Between the two bays of a delivery robot runs a lit band, and this ring carries its LED strip, 10 mm wide and 1.5 mm thick, and closes the gap above the light; 600 a year, indoors. Measured from the centre of the lower deck's top face, the upper deck's underside lies at 51 mm and M4 studs stand 9 mm high at (±60, ±177) and (±182, ±80), inside a body outline of 448 × 432 mm with 52 mm corners, whose two 432 mm wide ends are bowed outward to a radius of 1100 mm. An opal ring stands loose on the deck, 25 mm high, its top edge 17 to 20 mm inside the outline, and must be held and centred; two motor plates of 52 × 56 mm lie at (−148, ±142), and a cable plug of 48 × 10 mm has to pass upward near (−30, 188).

One ring has to hold a light, trap a loose diffuser and hide a gap, which suits a single ABS moulding with a wall of about 2.5 mm.

A flange lies on the deck under eight nuts. From it a wall rises 30 mm inside the outline and takes the bonded strip; it leans by 0.5 mm over its 25 mm, which is its draft. At 25 mm height the section turns outward over the opal ring, and a lip 2.5 mm deep drops inside that ring and centres it. It then flares out to 6 mm inside the outline, up against the upper deck.

The flange is notched 1 mm clear of both motor plates, and a window of 60 × 13.4 mm passes the plug. The window cuts through the strip's wall too, so the strip has to begin and end beside it, and at least 60 mm of the band has no LEDs behind it. The ring is about 1.5 m round, so four gates under the flange, about 375 mm apart, keep each flow path near 200 mm.

The part in build123d (millimetres):

```python
"""Band carrier. Heights count from the ground under the robot: the lower deck's top face lies at z = 655, the upper deck's underside at z = 706."""

import math
from build123d import *

BOW = 1100  # radius of the bowed ends
BODY_PLAN = (224, -224, 216, 52, 52)
DRAFT = 1
TIER_Z, TIER_H = (315, 705), 340
FLOOR_Z = 1
TRUNK_X = -33
BAND_Z = TIER_Z[0] + TIER_H
BAND_WAIST, BAND_INSET, LED_INSET = 680, 17, 30
RING_STUDS = [(x, y) for x in (-60, 60) for y in (-177, 177)] + [(x, y) for x in (-182, 182) for y in (-80, 80)]
PIVOT_X = -153
PIVOT_Y = 203
MODULE = 1.25
SECTOR_TEETH = 60
PINION_TEETH = 20
GEAR_CENTRES, MESH_ANGLE = MODULE * (SECTOR_TEETH + PINION_TEETH) / 2, 6
MOTOR_X, MOTOR_Y = PIVOT_X + GEAR_CENTRES * math.sin(math.radians(MESH_ANGLE)), PIVOT_Y - GEAR_CENTRES * math.cos(math.radians(MESH_ANGLE))
MOTOR_PLATE = (52, 56, 6)
MOTOR_PLATE_Y = 11


def tan(degrees):
    return math.tan(math.radians(degrees))


def polar(r, degrees):
    return r * math.cos(math.radians(degrees)), r * math.sin(math.radians(degrees))


def outline(plan, inset=0.0, z=0.0):
    """The eight edges of a plan: straight sides, bowed ends and round corners, anticlockwise from the right side."""
    front, rear, half, r_front, r_rear = plan
    ends = []
    for tip, r, way in ((front, r_front, 1), (rear, r_rear, -1)):
        turn = math.degrees(math.asin((half - r) / (BOW - r)))
        x = tip - way * (BOW - polar(BOW - r, turn)[0])
        corner = [(x + way * polar(r - inset, a)[0], half - r + polar(r - inset, a)[1]) for a in (90, (90 + turn) / 2, turn)]
        ends.append([Vector(u, -way * v, z) for u, v in corner] + [Vector(tip - way * inset, 0, z)] + [Vector(u, way * v, z) for u, v in corner[::-1]])
    edges = []
    for before, end in zip(ends[::-1], ends):
        edges += [Edge.make_line(before[-1], end[0]), *(Edge.make_three_point_arc(*end[k:k + 3]) for k in (0, 2, 4))]
    return edges


def blended(points, closed=True):
    """A wire through corners (u, v) or (u, v, radius), in the XY plane."""
    spots, count, runs = [Vector(*p[:2]) for p in points], len(points), []
    for k, at in enumerate(spots):
        if len(points[k]) > 2 and points[k][2]:
            a, b, r = (spots[k - 1] - at).normalized(), (spots[(k + 1) % count] - at).normalized(), points[k][2]
            half = math.radians(a.get_angle(b)) / 2
            runs.append([at + a * (r / math.tan(half)), at + (a + b).normalized() * (r / math.sin(half) - r), at + b * (r / math.tan(half))])
        else:
            runs.append([at])
    edges = []
    for k, run in enumerate(runs):
        edges += [Edge.make_three_point_arc(*run)] if len(run) > 1 else []
        ahead = runs[(k + 1) % count][0]
        edges += [Edge.make_line(run[-1], ahead)] if (closed or k < count - 1) and (ahead - run[-1]).length > 1e-6 else []
    return Wire(edges)


def ring(plan, profile):
    """A profile of (inset, height, blend radius) swept once round a plan."""
    edges = outline(plan)
    section = Plane(edges[0] @ 0, x_dir=(0, 1, 0), z_dir=(1, 0, 0)) * Face(blended(profile))
    return Solid.sweep(section, Wire(edges), transition=Transition.TRANSFORMED)


def pin(at, way, d, length, draft=0.0):
    """A round pin from a point along a direction; a draft widens it as it goes."""
    plane = Plane(Vector(*at), z_dir=way)
    return Solid.make_cone(d / 2, d / 2 + length * tan(draft), length, plane) if draft else Solid.make_cylinder(d / 2, length, plane)


def drill(spots, d, depth=400.0, plane=Plane.XY):
    """Holes through the piece being built, square to a plane, or to a depth on both sides of it."""
    add([pin(plane.from_local_coords((u, v, -depth)), plane.z_dir, d, 2 * depth) for u, v in spots], mode=Mode.SUBTRACT)


def rounded_slot(size, grow=0.0):
    length, width, radius = size
    return Face(blended([(x * (length / 2 + grow), y * (width / 2 + grow), radius + grow) for x, y in ((-1, -1), (1, -1), (1, 1), (-1, 1))]))


BAND_TOP = TIER_Z[1] + FLOOR_Z
LED_WALL = ((LED_INSET, BAND_WAIST), (LED_INSET + 0.5, BAND_Z))
CENTRING_LIP = [(BAND_INSET + u, BAND_WAIST - v) for u, v in ((3.9, 0), (4.1, 2.5), (5.3, 2.5), (5.4, 0))]  # inside the diffuser's top
CARRIER_OUTSIDE = [(6, BAND_TOP), (6.3, 696, 3), (BAND_INSET + 0.2, BAND_WAIST + 1.5), (BAND_INSET + 0.3, BAND_WAIST), *CENTRING_LIP, (*LED_WALL[0], 0.6), (*LED_WALL[1], 2), (44, BAND_Z)]
CARRIER_INSIDE = [(44, BAND_Z + 2.5), (LED_INSET + 2.95, BAND_Z + 2.5, 0.6), (LED_INSET + 2.45, BAND_WAIST + 2.5, 2.5), (BAND_INSET + 2.7, BAND_WAIST + 2.5, 1), (8.8, 696.9, 1), (8.5, BAND_TOP)]
MOTOR_PLACES = [Pos(MOTOR_X, -MOTOR_Y), Pos(MOTOR_X, MOTOR_Y) * Rot(0, 0, 180)]


def motor_rooms(z, height):
    """The room for both motor plates in a flange that lies on a ceiling."""
    return [Solid.extrude(place * Pos(0, MOTOR_PLATE_Y, z) * rounded_slot(MOTOR_PLATE, 1), (0, 0, height)) for place in MOTOR_PLACES]


with BuildPart() as carrier:
    add(ring(BODY_PLAN, CARRIER_OUTSIDE + CARRIER_INSIDE))
    drill(RING_STUDS, 5, 5, Plane.XY.offset(BAND_Z))
    add(motor_rooms(BAND_Z - 1, 5), mode=Mode.SUBTRACT)
    with BuildSketch(Plane.XY.offset(BAND_Z)):  # the trunk with its plug, and the light's lead
        with Locations((TRUNK_X + 4, 188)):
            RectangleRounded(60, 13.4, 3)
    extrude(amount=BAND_WAIST - BAND_Z + 8, taper=-DRAFT, mode=Mode.SUBTRACT)

result = carrier.part
```
